This is the outer upright plate on each side of a mining loader's front frame; it holds the outer ends of two pins. Take the floor under the steering hinge as datum, with x to the rear and z up. The boom's pivot lies at x −820, z 2,420 and the lift cylinder's foot at x −900, z 740, each in a welded boss of 310 mm. A third pin, with a 290 mm flange, must pass through from outside at x −1,180, z 1,740. A cross wall ends at x −480. The frame's floor has its underside at z 540 back to that wall, and rises forward at 43° from x −1,260. The lift cylinder pushes with 1.37 MN, half of it on this plate, and the boom's pivot reacts with a similar force. Twenty plates a year.

The lower boss passes about 690 kN into the plate. In 60 mm S355 that is 690,000 / (310 × 60) = 37 MPa behind the boss, which leaves room for shocks and for the weld's fatigue. Plate this thick is flame-cut.

A torch doesn't cut a hole closely enough to locate a boss, so both seats are 3 mm oversize except at three flats. The flats are dressed to centre the boss, and the weld fills the rest. The third hole is left open at 310 mm, so that the flanged pin passes with 10 mm to spare all round.

The rear edge ends flush with the cross wall at x −480. The lower edge runs about 20 mm below the floor and turns up with it at the front, which gives the floor's weld a ledge to lie on. Round the boom's pivot about 115 mm of steel remains at the narrowest place. The thinnest place is the 65 mm under the lift cylinder's boss, where the floor is welded on. All corners but the lower rear one are rounded.

The model, in build123d:

```python
"""Tower plate."""

from math import asin, atan2, cos, radians, sin
from build123d import *

Z = Vector(0, 0, 1)


def tangents(circles, closed):
    """Lines from each circle to the next; one with a positive radius stays on their left."""
    lines = []
    for (a, ra), (b, rb) in zip(circles, circles[1:] + circles[:1] * closed):
        way = atan2((b - a).Y, (b - a).X) - asin((rb - ra) / (b - a).length)
        right = Vector(sin(way), -cos(way))
        lines.append((a + right * ra, b + right * rb))
    return lines


def straights(points, closed=False):
    """The straight stretches of a line through corners (x, y), rounded corners (x, y, radius) and, anticlockwise, eyes."""
    circles = [(Vector(p[0], p[1]), p[2] if len(p) == 4 else 0) for p in points]
    ways = [(b - a).normalized() for a, b in tangents(circles, closed)]
    for k, p in enumerate(points):
        if len(p) == 3:
            back, on = -ways[k - 1], ways[k]
            centre = circles[k][0] + (back + on).normalized() * (p[2] / sin(radians(back.get_angle(on)) / 2))
            circles[k] = centre, p[2] if on.cross(back).Z > 0 else -p[2]
    return tangents(circles, closed)


def joined(lines, shift=0, closed=False):
    """Edges along these stretches, shifted to their left, with tangent arcs between them."""
    lines = [(a + (left := Z.cross(b - a).normalized() * shift), b + left) for a, b in lines]
    edges = []
    for k, (a, b) in enumerate(lines):
        edges.append(Edge.make_line(a, b))
        onward = lines[(k + 1) % len(lines)][0]
        if (closed or k + 1 < len(lines)) and (onward - b).length > 1e-4:
            edges.append(Edge.make_tangent_arc(b, (b - a).normalized(), onward))
    return edges


def outline(points):
    return Face(Wire(joined(straights(points, closed=True), closed=True)))


def cut_holes(diameter, spots):
    with Locations(*spots):
        Circle(diameter / 2, mode=Mode.SUBTRACT)


def cut_seats(diameter, spots):
    """Holes for bosses in heavy plate."""
    corners = polar(2 * (diameter + WELD_GAP), 3, 90)
    with Locations(*spots):
        add(Face(Wire.make_circle((diameter + BOSS_GAP) / 2)) & outline(corners), mode=Mode.SUBTRACT)


def polar(circle, count, start=0):
    return [(circle / 2 * cos(a := radians(start + 360 * k / count)), circle / 2 * sin(a)) for k in range(count)]


BOOM_PIVOT = (-820, 2420)
LIFT_BASE, TILT_BASE = (-900, 740), (-1180, 1740)  # the feet of the lift and tilt cylinders
WELD_GAP = 0.3  # the boss's play, on its diameter, between the three dressed flats
BOSS_GAP = 3  # elsewhere the torch-cut hole is this much wider than the boss
BOSS_L = 104
LUG_T = 60
MAIN = dict(pin=160, boss=310, flange=290, circle=235, bolts=6, length=BOSS_L, bush=120)
FRONT_WALL_X = -500
WALL_T = 40
TOWER_FRONT = -1700
WALL_REAR = FRONT_WALL_X + WALL_T / 2

with BuildPart() as plate:
    with BuildSketch(Plane.XZ):
        add(outline([
            (WALL_REAR, 520), (WALL_REAR, 2420, 200), (-700, 2710, 200), (TOWER_FRONT, 2630, 60), (TOWER_FRONT, 920, 60),
            (-1270, 520, 200)
        ]))
        cut_seats(MAIN["boss"], [BOOM_PIVOT, LIFT_BASE])
        cut_holes(MAIN["boss"], [TILT_BASE])  # the tilt cylinder's pin goes in through it
    extrude(amount=LUG_T / 2, both=True)

result = plate.part
```
